A hood is wanted for the infrared receivers of a model truck, two in all. Heights count from the deck, positions from the centre of the sensor's window, with y toward the plugs. The circuit board's upper face lies at 10.6 mm, and two screws come up through it at x ±12.5, y -1.25, standing out by 5.9 mm. Plugs in a row 27.4 x 5.8 mm at y 22.25 reach up to 20.6 and are pulled out upward; a channel switch at x -10, y 15 must stay in reach. The truck's cover lies at height 30, with a slot of 33 x 16.5 mm over the sensor, through which a dark dome of 17 x 15 mm looks out. Below, the hood fits round a rim of 31.6 x 35.1 mm, centred at y 9.75, on a floor 1.5 mm thick.

The sensor wants to be high and the plugs low, so the hood has two levels. A tower 35 x 19 mm rises to 30 mm and ends right under the cover. It is larger than the slot, so only the dome and four studs beside it pass through. The rest stops at 19 mm, where the plugs stand 1.6 mm proud and can be gripped.

The roof has three openings: 14 x 12 mm for the dome's skirt, 28.4 x 6.8 for the plugs and 6 x 4.6 for the switch.

Two 5 mm bosses hang from the tower's roof down to the board, tied to the side walls by ribs. Their 1.7 mm pilot holes are 7 mm deep, for 5.9 mm of screw. Two more ribs end 0.1 mm above the board near the plugs and hold it down when one is pulled.

Walls are 1.5 mm. The hood is sintered in PA12 upside down, open side up. It stays full of powder until it is unpacked; then it is turned over, emptied through the open side and blasted clean.

The part in FreeCAD (millimetres):

```python
"""Receiver top. A step with the sockets, and a tower that carries the dome between four studs."""

import math
import FreeCAD as App
import Part
from FreeCAD import Vector

U = 8  # pitch of holes and studs
GAP = 0.1  # the ribs near the plugs stop this far above the board
THICK = 7.8
STUD = 4.88
STUD_HIGH = 1.7
TYRE_R = 47.4
DROP = 2 * U  # from the wheels' axles up to the truck's main shaft
SHAFT_Z = TYRE_R + DROP
DECK = 7 * U
COVER_TOP = 154.5
SHEET = 1.2
WALL, BOARD = 1.5, 1.6
RECEIVER_HALF, RECEIVER_BACK, RECEIVER_FRONT, RECEIVER_STEP = 17.5, -9.5, 29, 19
RECEIVER_HIGH = COVER_TOP - SHEET - SHAFT_Z - DECK - THICK / 2
RECEIVER_BOARD_Y = 11.25
RECEIVER_BOARD_Z = 9
BOARD_SCREWS = ((-12.5, -12.5), (12.5, -12.5))
CHANNEL_AT, CHANNEL_WINDOW = (-10, 3.7), (6, 4.6)  # the channel switch on the board
PILOT = 1.7
BOSS = 5
LONG_SCREW = 9.5
DOME_LONG = 17
DOME_WIDE = 15
SOCKET_PITCH = 2.5
SOCKET_ENDS = 4.9
SOCKET_WIDE = 5.8
RECEIVER_SOCKETS, RECEIVER_WAYS = ((-10, 11), (0, 11), (10, 11)), (2, 3, 2)  # drive motor, supply, steering motor
RECEIVER_SCREWS = [(x, RECEIVER_BOARD_Y + y) for x, y in BOARD_SCREWS]
RECEIVER_RESTS = [(x, RECEIVER_BOARD_Y + RECEIVER_SOCKETS[0][1] - 4.7) for x in (-4, 4)]


def block(x, y, long, wide, low, high):
    """A box centred on x and y, from z = low to z = high."""
    return Part.makeBox(long, wide, high - low, Vector(x - long / 2, y - wide / 2, low))


def pilot(deep):
    """The hole for a screw, from z = 0 down."""
    return Part.makeCylinder(PILOT / 2, deep, Vector(0, 0, -deep))


def socket_long(ways):
    return (ways - 1) * SOCKET_PITCH + SOCKET_ENDS


def shell(less):
    """The step and the tower, drawn in by less on the sides and the top."""
    step, tower = [
        block(0, (front + RECEIVER_BACK) / 2, 2 * (RECEIVER_HALF - less), front - RECEIVER_BACK - 2 * less, WALL, high - less)
        for front, high in ((RECEIVER_FRONT, RECEIVER_STEP), (-RECEIVER_BACK, RECEIVER_HIGH))
    ]
    return step.fuse(tower).removeSplitter()


top = shell(0).cut(shell(WALL))
board_top = RECEIVER_BOARD_Z + BOARD

added = []
for x, y in RECEIVER_SCREWS:  # bosses for the screws
    added.append(Part.makeCylinder(BOSS / 2, RECEIVER_HIGH - 1 - board_top, Vector(x, y, board_top)))
    added.append(block(math.copysign(RECEIVER_HALF - 3, x), y, 4, BOSS - 1, board_top, RECEIVER_HIGH - 1))
for x, y in RECEIVER_RESTS:  # ribs hold the board down when a plug is pulled
    added.append(block(x, y, 4, 1.4, board_top + GAP, RECEIVER_STEP - 1))
for x in (-1.5 * U, 1.5 * U):
    for y in (-U / 2, U / 2):
        added.append(Part.makeCylinder(STUD / 2, STUD_HIGH, Vector(x, y, RECEIVER_HIGH)))
top = top.multiFuse(added).removeSplitter()

for x, y in RECEIVER_SCREWS:
    hole = pilot(LONG_SCREW - 2.5).rotated(Vector(0, 0, 0), Vector(1, 0, 0), 180)
    top = top.cut(hole.translated(Vector(x, y, board_top)))
top = top.cut(block(0, 0, DOME_LONG - 2 * WALL, DOME_WIDE - 2 * WALL, RECEIVER_HIGH - 2 * WALL, RECEIVER_HIGH + 2 * WALL))
sockets_long = 2 * RECEIVER_SOCKETS[2][0] + socket_long(RECEIVER_WAYS[2]) + 1
top = top.cut(block(0, RECEIVER_BOARD_Y + RECEIVER_SOCKETS[0][1], sockets_long, SOCKET_WIDE + 1,
                    RECEIVER_STEP - 2 * WALL, RECEIVER_STEP + 2 * WALL))
top = top.cut(block(CHANNEL_AT[0], RECEIVER_BOARD_Y + CHANNEL_AT[1], *CHANNEL_WINDOW,
                    RECEIVER_STEP - 2 * WALL, RECEIVER_STEP + 2 * WALL))

result = top.removeSplitter()
Part.show(result)
```
